- Joins a robot's welding torch to its nozzle, and carries current, argon and a 4 mm wire liner.
- Datum: its upper end, on the torch axis.
- The lower end lies 146 mm down and 40 mm to one side, with its axis tilted 30°.
- Upper neighbour: a brass plug that takes the first 20 mm in a 22.3 mm bore.
- A union nut with its grip surrounds the first 35 mm and must slide back a further 16 mm. Its way through is 26 mm, over an insulating sleeve 1.4 mm thick.
- Lower neighbour: a gas diffuser with a threaded M16 end, 20 mm long.
- 195 A rms, close to the arc; the nozzle's heat has to leave through this part.
- Quantity: 400 a year.

Current and heat both take the same way, so the neck is copper tube. At 22.2 mm outside with a 4 mm wall it has 229 mm² of metal, and 187 mm² where it is threaded: about 1 A/mm² at 195 A.

The bore comes to 14.2 mm, which is close to the tapping size for M16. The end is tapped 24 mm deep without drilling, and 3.1 mm of wall stays outside the thread.

The tube is bent once, by 30° on a 70 mm radius. That is about three times its diameter, gentle for this wall and for the wire inside. The first straight is 57 mm, so the nut can slide back its 16 mm, to 51 mm from the upper end, before it meets the bend. The last straight is 62 mm; it holds the thread and leaves a length to grip in the bender.

The model, in build123d:

```python
"""Torch neck, drawn upside down: its upper end is at z = 0, and z runs down the torch."""

import math
from build123d import *

FLOOR = Location()
NECK_D, NECK_WALL, NECK_START, NECK_RUN, NECK_RADIUS, NECK_BEND, NECK_TAIL = 22.225, 4, -263, 57, 70, 30, 62
NECK_TAP = 24


def polar(r, angle, at=(0, 0)):
    return at[0] + r * math.cos(math.radians(angle)), at[1] + r * math.sin(math.radians(angle))


def disc(d, at=(0, 0)):
    return Face(Wire.make_circle(d / 2, Plane((*at, 0))))


ACROSS = {"X": Plane.YZ, "Y": Plane.XZ, "Z": Plane.XY}


def point(axis, level, at=(0, 0)):
    return Vector({"X": (level, *at), "Y": (at[0], level, at[1]), "Z": (*at, level)}[axis])


def prism(sketch, axis, start, end, draft=0, edge=0):
    """The sketch extruded from start to end, leaning in by draft, its far edge rounded."""
    rise = Vector(0, 0, abs(end - start))
    solid = Solid.extrude_taper(sketch, rise, draft) if draft else Solid.extrude(sketch, rise)
    if edge:
        solid = solid.fillet(edge, solid.faces().sort_by(Axis.Z)[-1].edges())
    if point(axis, end - start).dot(ACROSS[axis].z_dir) < 0:
        solid = solid.mirror(Plane.XY)
    return Pos(point(axis, start)) * ACROSS[axis].location * solid


def hollow(sketch, axis, start, end, draft=0, edge=0, on=FLOOR):
    add(on * prism(sketch, axis, start, end, draft, edge), mode=Mode.SUBTRACT)


def bent_rod(d, wall, first, radius, angle, last):
    """Rod or tube that runs up z, then bends toward -x."""
    knee = first + radius * math.tan(math.radians(angle / 2))
    with BuildPart() as rod:
        with BuildLine(Plane.XZ):
            FilletPolyline((0, 0), (0, knee), polar(knee - first + last, 90 + angle, (0, knee)), radius=radius)
        with BuildSketch():
            Circle(d / 2)
            if wall:
                Circle(d / 2 - wall, mode=Mode.SUBTRACT)
        sweep()
    return rod.part


NECK = Pos(0, 0, NECK_START) * Rot(0, 180, 0)
NECK_TIP = NECK * Pos(-NECK_RADIUS, 0, NECK_RUN) * Rot(0, -NECK_BEND, 0) * Pos(NECK_RADIUS, 0, NECK_TAIL)

with BuildPart() as neck:
    add(bent_rod(NECK_D, NECK_WALL, NECK_RUN, NECK_RADIUS, NECK_BEND, NECK_TAIL))
    hollow(disc(16), "Z", 0, -NECK_TAP, on=NECK.inverse() * NECK_TIP)

result = neck.part
```
